The left wall of a small indoor tracked robot carries a gearmotor and three wheel arms, and supports the load deck. Places are (y, z) in mm: y from the middle wheel's axle, z from the floor.

- Deck underside at z 114.5; M3 screws at y -10, 43 and 62, 5.5 inboard of the wall's inner face.
- Gearmotor inside: M3 screws (27, 67), (53, 67); 9 mm bush (40, 73.5).
- Cross members, M3: (-50, 94.5), (-40, 94.5), (0, 67.5), (16, 67.5), (77.5, 63).
- Sprung arms: M4 pivots (15, 43), (33, 43); 3.5 mm spring pins (-14, 44.7), (62, 44.7). Stop pins, 4.5 mm, swing 32° from (6.5, 56.6) and (41.5, 56.6) to above their pivots.
- Idler arm: 7.1 mm standoffs (-20, 53), (-10, 62.5); 4 mm stud (-25, 60.5), swinging ±7° about the first.
- Jammed track: 85 N at the idler, 27.5 outside the wall.
- 1,000 a year.

Every bearing point lies in one plane except the deck's, so one flat plate with a single flange does the job. I laser-cut it from 2 mm 5052-H32, which bends at a 2 mm inside radius without cracking; 1,000 a year would not pay for a press tool.

The flange runs from y -19 to 67 and takes the three deck screws. Their holes come within 1.8 mm of the bend and would be pulled oval, so they are drilled after bending. A relief slit ends the bend at the near end, and beyond it the plate's edge stays 1.5 mm below the deck.

Curved slots, 5.1 mm wide for the stop pins and 4.6 mm for the stud, limit all three arms without separate stops. A 9.3 mm hole centres the gearmotor on its bush. The seats for spring pins and standoffs are drilled in a jig, since a press fit needs a truer hole than the laser leaves. Those for the spring pins are then reamed to 3.5 mm: the pins are only 0.03 mm oversize, and could sit loose in a hole that is merely drilled. Three windows and three round holes lighten the upper part.

CAD program (CadQuery, mm):

```python
"""Left side plate."""

import math
import cadquery as cq

SHEET = 2
BEND_R = 2
BEND_OUT = BEND_R + SHEET
M3_CLEAR = 3.4
M4_CLOSE = 4.3
INNER_X = 60
DECK_Z = 114.5  # underside
FLANGE_Y = (-19, 67)
FLANGE_X = 49
FLANGE_ROOT = DECK_Z - BEND_OUT
RELIEF_Z = FLANGE_ROOT - 1.5
SIDE_OUTLINE = [
    (FLANGE_Y[0], FLANGE_ROOT, 0), (FLANGE_Y[0], RELIEF_Z, 0.9), (FLANGE_Y[0] - SHEET, RELIEF_Z, 0.9), (FLANGE_Y[0] - SHEET, 113, 1),
    (-56, 113, 3), (-69, 104, 4), (-70.5, 95, 2), (-57, 90, 5), (-35, 90, 3), (-26, 95.5, 4), (-17, 94, 5), (-8, 86, 8),
    (-1, 73.5, 3), (-29, 64.5, 4), (-32, 56, 6), (-31, 48.5, 4), (-16, 40, 8), (12, 37, 8),
    (36, 37, 8), (64, 40, 8), (83, 56, 4), (83, 70, 4), (70, 76, 4), (70, 81, 10),  # behind the motor
    (FLANGE_Y[1], 103, 10), (FLANGE_Y[1], FLANGE_ROOT, 0)]
WINDOW_TOP = 106.5
SIDE_WINDOWS = [
    [(-36, WINDOW_TOP, 1.2), (-36, 103.5, 1.2), (-19, 100.5, 1.5), (-19, WINDOW_TOP, 1.5)],
    [(-13, WINDOW_TOP, 2), (-13, 99, 2), (10, 96.5, 2), (10, WINDOW_TOP, 2)],
    [(21, WINDOW_TOP, 2), (21, 101, 4), (41, 84, 3), (56, 84, 2), (47, 102, 6), (39, WINDOW_TOP, 5)]]
SIDE_HOLES = [(-63, 100, 8), (-48, 105, 4), (7, 86, 9)]  # y, z, diameter
DECK_SCREW_X = 54.5
DECK_SCREW_Y = (-10, 43, 62)
FLOOR_SCREW_Y, FLOOR_SCREW_Z = (0, 16), 67.5
BAR_SCREW_Y, BAR_SCREW_Z = (-50, -40), 94.5
EAR_R = 3
FAR_EAR_Z = (55, 71)
FAR_SCREW_Y = 77.5
FAR_EAR_SCREW = (FAR_SCREW_Y, sum(FAR_EAR_Z) / 2)
MOTOR_Y = 40
MOTOR_Z = 67
SHAFT_OFFSET = 6.5
SHAFT_BOSS_D = 9
MOTOR_SCREW_PITCH = 26
SPROCKET = (MOTOR_Y, MOTOR_Z + SHAFT_OFFSET)
SLOT_PLAY = 0.6
MIDDLE_PIVOT, FAR_PIVOT = (15, 43), (33, 43)
ARM_RANGE = (0, 32)  # the empty chassis stands on its droop stops; 11 mm of bump
TAIL_LENGTH = 16
TAIL_ANGLE = 122
ARM_ANCHOR = (-29, 1.7)  # from the pivot
NEAR_PIVOT = (-20, 53)
NEAR_STOP = (-25, 60.5)
NEAR_RANGE = (-7, 7)  # takes up 10 mm of track, more than one link
NEAR_LOCK = (-10, 62.5)
CLINCH_D = 7.1
STUD_HOLE = 4
PIN_SEAT = 3.5
PIN_HEAD_D = 4.5


def toward(start, distance, degrees):
    return (start[0] + distance * math.cos(math.radians(degrees)), start[1] + distance * math.sin(math.radians(degrees)))


def heading(start, end):
    return math.degrees(math.atan2(end[1] - start[1], end[0] - start[0]))


ARM_POST = toward((0, 0), TAIL_LENGTH, TAIL_ANGLE)


def swing_arm(pivot, lean):
    """The places of a road wheel's arm; lean is 1 if its wheel lies on the near side of the pivot."""
    post, anchor = ((pivot[0] + lean * y, pivot[1] + z) for y, z in (ARM_POST, ARM_ANCHOR))
    return dict(pivot=pivot, anchor=anchor, stop=post, stop_d=PIN_HEAD_D, lean=lean, range=ARM_RANGE)


NEAR = dict(pivot=NEAR_PIVOT, stop=NEAR_STOP, stop_d=STUD_HOLE, lean=1, range=NEAR_RANGE)
SPRUNG = {"middle": swing_arm(MIDDLE_PIVOT, 1), "far": swing_arm(FAR_PIVOT, -1)}
STATIONS = {"near": NEAR, **SPRUNG}


def outline(corners):
    """A polygon whose corners (u, v, radius) are rounded."""
    points = [corner[:2] for corner in corners]
    shape = cq.Sketch().polygon(points + points[:1])
    for u, v, radius in corners:
        if radius:
            shape = shape.reset().vertices(cq.selectors.NearestToPointSelector((u, v, 0))).fillet(radius)
    return shape.reset()


def arc_slot(centre, through, first, last, width):
    """A slot about centre, from first to last degrees beyond the place that it runs through."""
    radius = math.dist(centre, through)
    start, end = sorted(heading(centre, through) + angle for angle in (first, last))
    middle = (start + end) / 2
    inner, outer = radius - width / 2, radius + width / 2
    return (
        cq.Workplane("YZ", origin=(INNER_X, 0, 0))
        .moveTo(*toward(centre, outer, start))
        .threePointArc(toward(centre, outer, middle), toward(centre, outer, end))
        .threePointArc(toward(toward(centre, radius, end), width / 2, end + 90), toward(centre, inner, end))
        .threePointArc(toward(centre, inner, middle), toward(centre, inner, start))
        .threePointArc(toward(toward(centre, radius, start), width / 2, start - 90), toward(centre, outer, start))
        .close()
        .extrude(SHEET)
    )


def stop_slot(station):
    """The curved slot whose ends stop an arm's post or stud both ways."""
    spare = math.degrees(SLOT_PLAY / 2 / math.dist(station["pivot"], station["stop"]))
    (low, high), lean = station["range"], station["lean"]
    return arc_slot(station["pivot"], station["stop"], -lean * (low + spare), -lean * (high - spare), station["stop_d"] + SLOT_PLAY)


MOTOR_SCREWS = [(MOTOR_Y + way * MOTOR_SCREW_PITCH / 2, MOTOR_Z) for way in (-1, 1)]
ANCHORS, CLINCHES = [station["anchor"] for station in SPRUNG.values()], [NEAR_PIVOT, NEAR_LOCK]


def make_side():
    side = cq.Workplane("YZ", origin=(INNER_X, 0, 0)).placeSketch(outline(SIDE_OUTLINE)).extrude(SHEET)
    for window in SIDE_WINDOWS:
        side = side.cut(cq.Workplane("YZ", origin=(INNER_X, 0, 0)).placeSketch(outline(window)).extrude(SHEET))
    for y, z, diameter in SIDE_HOLES:
        side = side.pushPoints([(y, z)]).circle(diameter / 2).cutBlind(SHEET)
    screws = [
        *[(y, BAR_SCREW_Z) for y in BAR_SCREW_Y], *[(y, FLOOR_SCREW_Z) for y in FLOOR_SCREW_Y], *MOTOR_SCREWS, FAR_EAR_SCREW]
    side = (
        side.pushPoints(screws).circle(M3_CLEAR / 2).cutBlind(SHEET)
        .pushPoints([SPROCKET]).circle((SHAFT_BOSS_D + 0.3) / 2).cutBlind(SHEET)
        .pushPoints([MIDDLE_PIVOT, FAR_PIVOT]).circle(M4_CLOSE / 2).cutBlind(SHEET)
        .pushPoints(ANCHORS).circle(PIN_SEAT / 2).cutBlind(SHEET)
        .pushPoints(CLINCHES).circle(CLINCH_D / 2).cutBlind(SHEET)
    )
    for station in STATIONS.values():
        side = side.cut(stop_slot(station))
    return side


def make_bend():
    """The quarter ring between the side and its flange."""
    diagonal = math.sqrt(0.5)
    return (
        cq.Workplane("XZ", origin=(INNER_X - BEND_R, FLANGE_Y[1], FLANGE_ROOT))
        .moveTo(BEND_R, 0)
        .lineTo(BEND_OUT, 0)
        .threePointArc((BEND_OUT * diagonal, BEND_OUT * diagonal), (0, BEND_OUT))
        .lineTo(0, BEND_R)
        .threePointArc((BEND_R * diagonal, BEND_R * diagonal), (BEND_R, 0))
        .close()
        .extrude(FLANGE_Y[1] - FLANGE_Y[0])
    )


def make_flange():
    """A flange from the end of its bend to its rounded top."""
    screws = (
        cq.Workplane("XY", origin=(0, 0, DECK_Z - SHEET))
        .pushPoints([(DECK_SCREW_X, y) for y in DECK_SCREW_Y])
        .circle(M3_CLEAR / 2)
        .extrude(SHEET)
    )
    return (
        cq.Workplane("XY", origin=(FLANGE_X, FLANGE_Y[0], DECK_Z - SHEET))
        .box(INNER_X - BEND_R - FLANGE_X, FLANGE_Y[1] - FLANGE_Y[0], SHEET, centered=False)
        .edges("|Z and <X")
        .fillet(EAR_R)
        .cut(screws)
    )


def make_right_side_plate():
    return make_side().union(make_bend()).union(make_flange())


result = make_right_side_plate().mirror("YZ")
```
